- Frame inside a nail grinder's tubular handle. Heights count from the handle's lower edge, on its axis.
- Ends: a base cap seats at 0, with screws 11 left and right; a collar, inside 27.6 mm at 130 and 24.8 at 134, seats at 137, with a 9.4 mm centre hole and screws 7.1 left and right. All are 2.2 × 6.5.
- Handle: bore 36.5 narrowing 1 degree a side, 31 at the top. Guide slots 9.3 wide, 26 apart, from 101.5 to 117.5.
- Motor: 24.4 × 30.8, face at 131.5, boss 6.4 × 1.7, two M3 holes 17 apart front to back, 2 deep, for M3 × 4 screws.
- Its 5.5 mm sleeve has a 9 mm head from 145.7 up. Keep dust out below it.
- Cell: 14.5 × 53, from 0.5, axis 3.8 behind. A foam pad between it and the frame, 1.5 thick, is squeezed by 0.45.
- Board: 22 wide, back face 10.5 in front, holes at 10 and 57.5. Its switch takes 3 N at 44.5. Three leads from the cell and two from the motor, 1 mm thick, are soldered to it at 66 and 70.5.
- Drum load: 5 N sideways at 157.5.
- 100,000 a year.

Motor, board and cell are fitted in the open before the handle goes on, so the frame is a tray: a 1.5 mm floor, 28 mm wide, with rails 9 mm high that run in the handle's slots. It is moulded in ABS.

The motor lies in a half shell against a plate 2.2 mm thick. An M3 × 4 screw then enters the can by 1.8 mm, short of the 2 mm limit. The 5 N load makes 5 × 26 = 130 Nmm at the plate, or about 8 N across screws 17 mm apart. A tube on the plate centres the motor's boss and rises round the sleeve to 0.6 mm below its head, which keeps dust off.

Two hoops hold the cell with 0.15 mm of play a side. Windows in the floor let mould blades form them, and their faces lean 3 degrees for the shut-off.

A bulkhead above the cell stands 0.15 mm off the handle's wall and takes the switch's push there. The 4.8 mm bosses have 1.8 mm holes.

CAD program (build123d, mm):

```python
"""Chassis, lying on its front: y runs up the handle from the base cap's underside, 3.5 below the handle's lower edge,
and z runs backward from the tray floor's inner face, 4.5 in front of the handle's axis."""

from math import radians, tan
from build123d import *

LENGTH = 165  # a name that ends in _Z is a height above the base cap's underside
DRAFT, PLAY, ROOT_R = 1, 0.15, 0.4  # of the mouldings: degrees, play a side, inside corners
WALL, THIN_WALL, RIB = 2, 1.5, 1
SHUT_OFF = 3  # degrees of lean on the edges along which a mould's cavity shuts on its core
BASE_D = 40.5
BASE_H = 3.5
NECK_D, NECK_Z = 37, 116
FLOOR_H = 26
ROOF = 1
DRUM_H = 9
ROOF_GAP = 0.8
HEAD_H = 5
HEAD_GAP = 0.6
MOTOR_D = 24.4
MOTOR_L = 30.8
MOTOR_Z = 135
MOTOR_HOLES = 17
MOTOR_BOSS_D = 6.4
CHASSIS_W, RAIL_H, RAIL_END_Z, GUSSET_L, FOOT_Z, END_PLAY = 28, 9, 132.5, 10, 9.5, 0.5
CRADLE_D, CRADLE_Z, PLATE_T, RELIEF, LANDS, MOTOR_SCREW_HOLE = 27.2, 94, 2.2, 0.2, 4.8, 3.4  # for the motor and its M3 screws
TUBE_D, SEAT_D, COLLAR_SCREWS = 9.2, 11, 14.2  # the tube round the sleeve, and the seat at its foot that the collar is screwed down on
HOOP_Z, TUNNEL_L = (21, 48), 7.5
CELL_D, CELL_L = 14.5, 53  # protected 14500 cell
PAD_T = 1.5
PAD_SQUEEZE = 0.45
BOARD_W = 22
BOARD_Y = -10.5
CELL_PADS_Z = 69.5
WIRE_WINDOW = 11
WIRE_NOTCH = 6
POST_Z, BASE_SCREWS = (13.5, 61), 22
BOSS_D = 4.8
PILOT_HOLE = 1.8
PILOT_DEEP = 6
SEAT_Z = NECK_Z + FLOOR_H - THIN_WALL
SLEEVE_TOP_Z = LENGTH - ROOF - ROOF_GAP - DRUM_H
CELL_Z, CELL_H = BASE_H + END_PLAY, PAD_T - PAD_SQUEEZE + CELL_D / 2
POST_H = -BOARD_Y - RAIL_H / 2
UPWARD = (Align.CENTER, Align.MIN)


def lean(height, angle=DRAFT):
    return height * tan(radians(angle))


def handle_r(z):
    return (BASE_D + (NECK_D - BASE_D) * (z - BASE_H) / (NECK_Z - BASE_H)) / 2


def bore_r(z):
    return BASE_D / 2 - WALL - lean(z - BASE_H)


DECK = Plane((0, -RAIL_H / 2, 0), (-1, 0, 0), (0, 1, 0))  # the face of the chassis that the cell lies on
CRADLE_END = Plane((0, -RAIL_H / 2, CRADLE_Z)).rotated((-SHUT_OFF, 0, 0))  # the lower end of the motor's cradle


def section(*points):
    """A half section through (radius, height) points; a third number rounds that corner."""
    with BuildSketch(Plane.XZ) as half:
        Polygon(*[p[:2] for p in points], align=None)
        for p in points:
            if p[2:]:
                fillet(half.vertices().sort_by_distance(p[:2])[0], p[2])
    return half.sketch


def barrel(inset=0):
    """The handle's cone, so far under its skin."""
    with BuildPart() as cone:
        revolve(section((0, BASE_H), (BASE_D / 2 - inset, BASE_H), (NECK_D / 2 - inset, NECK_Z), (0, NECK_Z)), Axis.Z)
    return cone.part


def tunnels(wall=0):  # the room under the two hoops that hold the cell, open through the floor and grown by a wall
    centre = THIN_WALL + CELL_H
    with BuildPart() as arches:
        with BuildSketch(Plane.XY.offset(-THIN_WALL)), Locations(*[(0, z) for z in HOOP_Z]):
            Rectangle(CELL_D + 2 * (PLAY + wall + lean(centre, SHUT_OFF)), TUNNEL_L - wall)
        extrude(amount=centre + CELL_D / 2 + wall, taper=SHUT_OFF)
        fillet(arches.edges().filter_by(Axis.Y).group_by(Axis.Z)[-1], CELL_D / 2 + wall)
    return arches.part


def seat_relief():  # it gives the plate's underside draft, and leaves a rim and two lands under the screws' heads square for the motor
    with BuildPart() as relief:
        with BuildSketch(Plane((0, 0, MOTOR_Z + RELIEF)).rotated((DRAFT / 2, 0, 0))):
            SlotCenterPoint((0, MOTOR_D / 2), (0, 0), MOTOR_D - 2 * RIB)
            with GridLocations(LANDS, 0, 2, 1):
                Rectangle(RIB, 4 * MOTOR_D, mode=Mode.SUBTRACT)
        extrude(amount=-RIB)
    return relief.part


def motor_mount():  # a half shell, and on it the plate that the motor is screwed to, with the tube round the sleeve
    shell, can, plate, tube, bore = CRADLE_D / 2, MOTOR_D / 2 + PLAY, CRADLE_D / 2 - THIN_WALL, TUBE_D / 2, MOTOR_BOSS_D / 2 + 0.03
    deck, top = MOTOR_Z + PLATE_T, SLEEVE_TOP_Z - HEAD_H - HEAD_GAP
    with BuildPart() as mount:
        revolve(section((can, CRADLE_Z), (shell, CRADLE_Z), (shell, MOTOR_Z - 2 * WALL), (shell - lean(2 * WALL), deck - THIN_WALL), (plate, deck),
                        (plate - RIB, deck), (plate - RIB, MOTOR_Z), (can, MOTOR_Z, ROOT_R)), Axis.Z, -180)
        split(bisect_by=CRADLE_END)
        revolve(section((0, MOTOR_Z), (plate, MOTOR_Z), (plate, deck), (0, deck)), Axis.Z)
        add(seat_relief(), mode=Mode.SUBTRACT)
        with BuildSketch(Plane.XY.offset(SEAT_Z)):
            Circle(SEAT_D / 2)
            SlotCenterToCenter(COLLAR_SCREWS, BOSS_D)
        extrude(amount=deck - SEAT_Z, taper=-DRAFT)
        revolve(section((0, SEAT_Z), (tube, SEAT_Z), (tube - lean(top - SEAT_Z) / 2, top), (0, top)), Axis.Z)
        revolve(section((0, MOTOR_Z), (bore, MOTOR_Z), (bore + lean(top - MOTOR_Z) / 2, top), (0, top)), Axis.Z, mode=Mode.SUBTRACT)  # it centres the motor's boss
        with Locations((0, 0, SEAT_Z)):
            with GridLocations(COLLAR_SCREWS, 0, 2, 1):
                Hole(PILOT_HOLE / 2, SEAT_Z - MOTOR_Z)
            with GridLocations(0, MOTOR_HOLES, 1, 2):
                Hole(MOTOR_SCREW_HOLE / 2, SEAT_Z - MOTOR_Z)
    return mount.part


bulkhead, window = CELL_Z + CELL_L + END_PLAY, CRADLE_Z - WALL
foot = Plane((0, BASE_H, RAIL_H / 2), (1, 0, 0), (0, 1, 0))
with BuildPart() as chassis:
    with BuildSketch(), Locations((0, bulkhead)):  # bulkhead: it stops the cell, and takes the button's push to the handle's wall
        Rectangle(CHASSIS_W - THIN_WALL, THIN_WALL, align=UPWARD)
        Rectangle(WIRE_NOTCH, THIN_WALL, align=UPWARD, mode=Mode.SUBTRACT)
    extrude(amount=BASE_D, taper=DRAFT / 2)
    with BuildSketch(), Locations((0, bulkhead)):  # its legs beside the board keep the switch off the button
        Rectangle(CHASSIS_W - RIB, THIN_WALL, align=UPWARD)
        Rectangle(BOARD_W + 4 * PLAY, THIN_WALL, align=UPWARD, mode=Mode.SUBTRACT)
    extrude(amount=-2 * POST_H, taper=DRAFT / 2)
    add(DECK.to_local_coords(barrel(handle_r(bulkhead) - bore_r(bulkhead) + PLAY)), mode=Mode.INTERSECT)
    with BuildSketch():  # floor, with gussets beside the motor and a window for the wires
        with Locations((0, FOOT_Z)):
            Rectangle(CHASSIS_W, window + GUSSET_L - FOOT_Z, align=UPWARD)
        with Locations((0, window)):
            RectangleRounded(MOTOR_D - RIB, MOTOR_L, THIN_WALL, align=UPWARD, mode=Mode.SUBTRACT)
        with Locations((0, CELL_PADS_Z - WALL)):
            RectangleRounded(WIRE_WINDOW, WIRE_WINDOW, WALL, align=UPWARD, mode=Mode.SUBTRACT)
    extrude(amount=-THIN_WALL)
    with BuildSketch():  # foot wall with a gap for the cell, and rails
        with Locations((0, FOOT_Z)):
            Rectangle(CHASSIS_W, RAIL_END_Z - FOOT_Z, align=UPWARD)
            Rectangle(CELL_D + 4 * PLAY, WALL, align=UPWARD, mode=Mode.SUBTRACT)
        with Locations((0, FOOT_Z + THIN_WALL)):
            RectangleRounded(CHASSIS_W - 2 * THIN_WALL, MOTOR_Z, RIB, align=UPWARD, mode=Mode.SUBTRACT)
    extrude(amount=RAIL_H, taper=DRAFT)
    chamfer(chassis.edges().filter_by(Axis.X).group_by(Axis.Y)[-2], 2 * WALL)  # lead-in for the handle's ribs
    fillet(chassis.edges().filter_by(lambda edge: edge.length > 2 * WALL and edge.is_interior), ROOT_R)
    with BuildSketch(Plane.XY.offset(-POST_H)):  # posts and rests for the board
        with Locations(*[(0, z) for z in POST_Z]):
            Circle(BOSS_D / 2)
        with Locations((0, POST_Z[0])), GridLocations(BOARD_W - 4 * RIB, 0, 2, 1):
            Rectangle(RIB, POST_Z[1] - POST_Z[0], align=UPWARD)
    extrude(amount=POST_H - THIN_WALL, taper=-DRAFT / 2)
    fillet(chassis.edges(Select.LAST).group_by(Axis.Z)[-1], ROOT_R)
    with BuildSketch(foot), GridLocations(BASE_SCREWS, 0, 2, 1):  # bosses for the base cap
        Circle(BOSS_D / 2)
    extrude(amount=FOOT_Z + RIB - BASE_H, taper=-DRAFT)
    fillet(chassis.edges(Select.LAST).group_by(Axis.Y)[-1], ROOT_R)
    add(tunnels(THIN_WALL))
    fillet(chassis.edges(Select.NEW), ROOT_R)
    add(tunnels(), mode=Mode.SUBTRACT)
    with BuildSketch(foot), GridLocations(BASE_SCREWS, 0, 2, 1):
        Circle(PILOT_HOLE / 2)
    with BuildSketch(Plane.XY.offset(-POST_H)), Locations(*[(0, z) for z in POST_Z]):
        Circle(PILOT_HOLE / 2)
    extrude(amount=PILOT_DEEP, taper=DRAFT / 2, mode=Mode.SUBTRACT)
    add(DECK.to_local_coords(motor_mount()))

result = chassis.part
```
